- Closes the rear of a robot joint over live electronics. Technicians open it for service. Each arm has two: 3,000 a year.
- The housing's end face, the datum, is 150 mm across. A 147 mm rebate, 2 mm deep, surrounds the opening and holds a 1.5 mm O-ring.
- Four M3 threads lie on a 138 mm circle at 45°, in bosses whose tops are 2 mm below the datum. Round each thread, a pocket in the boss, 5.5 mm across and 0.8 mm deep, holds a 3 x 1 mm O-ring.
- A separate trim ring, 128 mm inside, 150 mm outside and 3.5 mm high, lies on this part, and the screws pass through both. The two should finish flush.
- Cable ties inside rise 1.7 mm above the datum, within a 110 mm circle.
- Spatter, dust and splashes: IP54. Knocks from workpieces.

At 3,000 a year a mould pays, and plastic insulates over the board. PC-ABS of grade V0 takes knocks and does not feed a flame.

The crown, brim and side wall are all 2.5 mm thick, so most of the part cools evenly. The crown is 127.5 mm across, which leaves 0.25 mm a side in the trim ring, and it rises 6 mm to finish flush. Its hollow is 3.5 mm high and clears the ties by 1.8 mm.

A 144.6 mm lip reaches into the rebate. It leaves 1.2 mm for the 1.5 mm cord, a squeeze of 20%. The screws clamp the brim through four feet that stand on the bosses, so they do not bend it. The screw holes lie inside the large seal, so each foot also presses on the small O-ring round its screw, and squeezes it by 0.2 mm, or 20%.

The seal holds the cap tight when the screws are out. Two notches under the rim, 7 mm wide and 0.6 mm high, therefore take a 0.5 mm blade. The sides of crown, brim and hollow have draft; the lip's sealing face, the feet and the screw holes are straight, but 4.5 mm long at most.

CAD program (CadQuery, mm):

```python
"""Large cap."""

import cadquery as cq

EDGE = 0.3
DRAFT = 2
GROOVE_WIDTH = 2
GROOVE_DEPTH = 1.2
CAP_PLAY = 0.5
PRY_NOTCH, PRY_ANGLES = (2.2, 7, 0.6), (-30, 30)  # deep, wide, high, for a 0.5 blade; under the cap's brim, beside the port

d = 150
brim, ring_height, ring_width = 2.5, 3.5, 11
cap_circle, cap_screw, cap_wall = 138, 3, 2.5
rebate = d - 3

crown, top = d - 2 * ring_width - CAP_PLAY, brim + ring_height
hollow, lip = crown - 2 * brim - 0.4, rebate - 2 * GROOVE_DEPTH
ceiling = top - cap_wall

# (diameter, z) round the half section
profile = [
    (0, top), (crown - 0.2, top), (crown, brim), (d - 0.1, brim), (d, 0), (lip, 0), (lip, -GROOVE_WIDTH),
    (lip - 3, -GROOVE_WIDTH), (lip - 3.2, 0), (crown - 2 * brim, 0), (hollow, ceiling), (0, ceiling),
]
body = (
    cq.Workplane("XZ")
    .polyline([(diameter / 2, z) for diameter, z in profile])
    .close()
    .revolve(360, (0, 0, 0), (0, 1, 0))
)
body = body.faces(">Z").edges("%CIRCLE").chamfer(EDGE)
body = body.faces("<Z").edges("%CIRCLE").edges(cq.selectors.RadiusNthSelector(-1)).chamfer(EDGE)
body = body.edges("%CIRCLE").filter(lambda e: abs(e.Center().z - ceiling) < 0.01).fillet(0.6)

# screw bosses, trimmed to the lip
bosses = (
    cq.Workplane("XY")
    .polarArray(cap_circle / 2 + 3, 45, 360, 4)
    .slot2D(6 + cap_screw + 4, cap_screw + 4)
    .extrude(-GROOVE_WIDTH)
    .intersect(cq.Workplane("XY").circle(lip / 2).extrude(-GROOVE_WIDTH))
)

pry_notches = (
    cq.Workplane("XY")
    .polarArray(d / 2, PRY_ANGLES[0], PRY_ANGLES[1] - PRY_ANGLES[0], 2)
    .rect(2 * PRY_NOTCH[0], PRY_NOTCH[1])
    .extrude(PRY_NOTCH[2], taper=DRAFT)
)

result = (
    body.union(bosses)
    .faces(">Z")
    .workplane(origin=(0, 0, 0))
    .polarArray(cap_circle / 2, 45, 360, 4)
    .hole(cap_screw + 0.2)
    .cut(pry_notches)
)
```
